- Fills the gap between two fan boxes under a ventilation hood, and keeps their filter mats apart when these are pulled out forwards.
- Datum: x from the middle of the gap, y rearward from the hood's front edge, z up from the cover sheet on which it stands.
- The fan boxes are stitch-welded to that sheet. Their facing sides are at x ±17.
- The mats lie on top of the boxes, from z 34 to 42.
- The hood's rear wall is at y 470 and its roof at z 141. Air must pass freely over the mats.
- The cover sheet is 2 mm thick, with 5.5 mm holes at x 0, y 47 and 427. Screws can come only from below.
- Its front end is in view and within reach of hands.
- Load: the rub of the mats. Room air, 20 to 23 °C.
- 20 pieces a year.

A solid bar does this job with the least work. It is 28 mm wide in a gap of 34 mm, and the 3 mm left on each side allows for boxes that are welded slightly out of place.

Its height of 50 mm brings it 8 mm above the mats, so neither can slide across to the other side. Above it 91 mm stays open to the hood's roof for the air. It is 462 mm long and stops 8 mm short of the rear wall.

Since screws come only from below, the bar has two blind M5 threads in its underside. Solid metal gives them over 11 mm of depth; a folded sheet would need added nuts.

The upper front edge is rounded to 5 mm where hands go in for the mats. Hands also pass the upright edges of the front end and the two long top edges, which stand 8 mm above the mats and would be sharp if left plain: a 1 mm chamfer breaks them before the bar is coated. In aluminium 6061 the bar weighs 1.7 kg and saws and taps easily. Stock bar is 50 x 30 mm, so its width is first milled down to 28 mm. It is powder coated.

CAD program (FreeCAD, mm):

```python
"""Divider."""

import FreeCAD as App
import Part
from FreeCAD import Vector

T = 2  # cover sheet, which the screws pass before the bar
PITCH = {2.5: 0.45, 3: 0.5, 4: 0.7, 5: 0.8, 6: 1, 8: 1.25, 10: 1.5, 12: 1.75, 16: 2, 30: 3.5}

DECK_Z = 1060
UNDER_DECK_Z = DECK_Z - T
HOOD_Y = (833, 1305)
DIVIDER_X = -85
HOOD_SCREWS = [Vector(DIVIDER_X, y, UNDER_DECK_Z) for y in (880, 1260)]


def datum(shape, x, y, z):
    """A piece dimensioned in the machine's coordinates, with its own origin at this point."""
    return shape.translated(Vector(-x, -y, -z))


def along_screws(seats, d, start, end):
    return [Part.makeCylinder(d / 2, end - start, at + Vector(0, 0, start)) for at in seats]


def tap(shape, seats, m, length, grip):
    """Threads that go two pitches past each screw, and the core drill three more."""
    pitch = PITCH[m]
    threads = along_screws(seats, m, grip, length + 2 * pitch)
    cores = along_screws(seats, round(m - pitch, 1), grip, length + 5 * pitch)
    for hole in threads + cores:
        shape = shape.cut(hole)
    return shape


p = Part.makeBox(28, HOOD_Y[1] - 10 - HOOD_Y[0], 50, Vector(DIVIDER_X - 14, HOOD_Y[0], DECK_Z))
top_front = Vector(DIVIDER_X, HOOD_Y[0], DECK_Z + 50)
p = p.makeFillet(5, [e for e in p.Edges if (e.CenterOfMass - top_front).Length < 0.01])
side_edges = [e for e in p.Edges if abs(e.CenterOfMass.x - DIVIDER_X) > 13]
p = p.makeChamfer(1, [e for e in side_edges if e.CenterOfMass.z > DECK_Z + 1 and e.CenterOfMass.y < HOOD_Y[1] - 11])  # front and top, where hands pass
p = tap(p, HOOD_SCREWS, 5, 12, T)

result = datum(p, DIVIDER_X, HOOD_Y[0], DECK_Z)
Part.show(result)
```
